Three servo motors in a robot's elbow drive gears on one common axis. This part carries them and sets the gear centres, so position matters more than strength. Take the common axis as the origin, seen from the motor side, with sizes as across, up.

- Motor A at 0, 62: pilot 50 × 2.5 mm, four M5 on 70 mm, pinion 48 mm.
- Motor B at −26, 0: the same mounting, pinion 28 mm.
- Motor C 26 mm out on the other side, 14° above level: pilot 30 mm, two M4 on 46 mm, pinion 28 mm.
- On the axis, gear side: a ball bearing 15 mm outside, 4 mm wide.
- The wall ahead has M6 clearance holes at −14, 29; 15, 29; and 11, −22, and 5 mm dowel holes at 6, 25 and 21, −16, placed within 0.02 mm.

Motors go in from behind with their pinions on. They weigh 3.2 kg together. 1,000 a year.

Gear centres decide this part, so all three motor seats and both dowel holes are milled in one set-up. The bearing seat opens on the gear side, so it is bored in a second set-up, with the plate located on its two dowel holes. The blank is laser cut from ground 6061-T6 plate, whose faces are already flat and parallel.

The plate is 10 mm thick. Behind the small bearing, motor B's pilot recess overlaps the bearing seat. The recess takes 3 mm, and the bearing with its relief takes 5.5 mm, which leaves a 1.5 mm web. A plate of 8 mm would break through.

Each pinion must pass its own hole. Motors A and C have pilots 2 mm larger than their pinions, so their seats run straight through at 50 and 30 mm. Motor B's 50 mm seat stops at 3 mm, and a 30 mm hole goes on; a full 50 mm hole would cut into the bearing seat.

All screw holes are threaded through the plate: the motors screw on from behind, and the wall's three M6 screws come from the front. Two 5 mm dowels take over the position, so the screws only clamp.

The part in CadQuery (millimetres):

```python
"""Motor plate. Y is across and Z is up; the common axis runs along X at y = 0, z = 80.
The motors seat on the face at x = -78, and the gear side is the face at x = -88."""

import math
import cadquery as cq

LEAD_IN = 0.5


def polar(radius, angle):
    return radius * math.cos(math.radians(angle)), radius * math.sin(math.radians(angle))


def spaced(count, first=0):
    return [first + 360 * k / count for k in range(count)]


def ring(centre, across, angles):
    """Points on a bolt circle. Angles run from Y to Z."""
    return [(centre[0] + a, centre[1] + b) for a, b in (polar(across / 2, angle) for angle in angles)]


ELBOW_OFFSET = 80
PILOT_HIGH = 2.5
PLATE_BACK = 78
PLATE_FRONT = 88
ROLL_TEETH, ROLL_PINION_TEETH, SHAFT_TEETH = 78, 46, 26  # module 1

# y, z
ROLL_AT = (0, ELBOW_OFFSET)
ROLL_MOTOR_AT = (0, ELBOW_OFFSET + (ROLL_TEETH + ROLL_PINION_TEETH) / 2)
BEND_MOTOR_AT = (-SHAFT_TEETH, ELBOW_OFFSET)
TWIST_Y, TWIST_Z = polar(SHAFT_TEETH, 360 / SHAFT_TEETH)
TWIST_MOTOR_AT = (TWIST_Y, ELBOW_OFFSET + TWIST_Z)
MOTOR_PLATE = [(-56, 50), (20, 50), (46, 72), (46, 112), (30, 150), (30, 172), (-30, 172), (-30, 150), (-56, 110)]  # y, z
PLATE_CORNER, PLATE_THICK = 6, PLATE_FRONT - PLATE_BACK
PLATE_TAPS = [(-14, 109), (15, 109), (11, 58)]
PLATE_DOWELS = [(6, 105), (21, 64)]
BEARING_D, BEARING_WIDTH = 15, 4  # 6700


def seat(x, at, out, d, depth):
    """A machined bore with its lead-in; out is the way out of it along X, 1 or -1."""
    r = d / 2
    return (
        cq.Workplane("XY", origin=(x, *at))
        .polyline([(0, 0), (0, r + LEAD_IN), (-out * LEAD_IN, r), (-out * depth, r), (-out * depth, 0)])
        .close()
        .revolve(360, (0, 0, 0), (1, 0, 0))
    )


def drill(points, d, depth=PLATE_THICK):
    """Like holes from the gear side."""
    return cq.Workplane("YZ", origin=(-PLATE_FRONT, 0, 0)).pushPoints(points).circle(d / 2).extrude(depth)


plate = (
    cq.Workplane("YZ", origin=(-PLATE_FRONT, 0, 0))
    .polyline(MOTOR_PLATE)
    .close()
    .extrude(PLATE_THICK)
    .edges("|X")
    .fillet(PLATE_CORNER)
)

# motor pilots, and the bores that the pinions pass
plate = (
    plate.cut(seat(-PLATE_BACK, ROLL_MOTOR_AT, 1, 50, PLATE_THICK))
    .cut(seat(-PLATE_BACK, BEND_MOTOR_AT, 1, 50, PILOT_HIGH + 0.5))
    .cut(drill([BEND_MOTOR_AT], 30))
    .cut(seat(-PLATE_BACK, TWIST_MOTOR_AT, 1, 30, PLATE_THICK))
)

plate = (
    plate.cut(seat(-PLATE_FRONT, ROLL_AT, -1, BEARING_D, BEARING_WIDTH))
    .cut(drill([ROLL_AT], 13.5, BEARING_WIDTH + 1.5))  # clears the inner ring
)

plate = (
    plate.cut(drill(PLATE_TAPS, 6))
    .cut(drill(PLATE_DOWELS, 5))
    .cut(drill(ring(ROLL_MOTOR_AT, 70, spaced(4, 45)), 5))
    .cut(drill(ring(BEND_MOTOR_AT, 70, spaced(4, 45)), 5))
    .cut(drill(ring(TWIST_MOTOR_AT, 46, spaced(2, 45)), 4))
)

result = plate
```
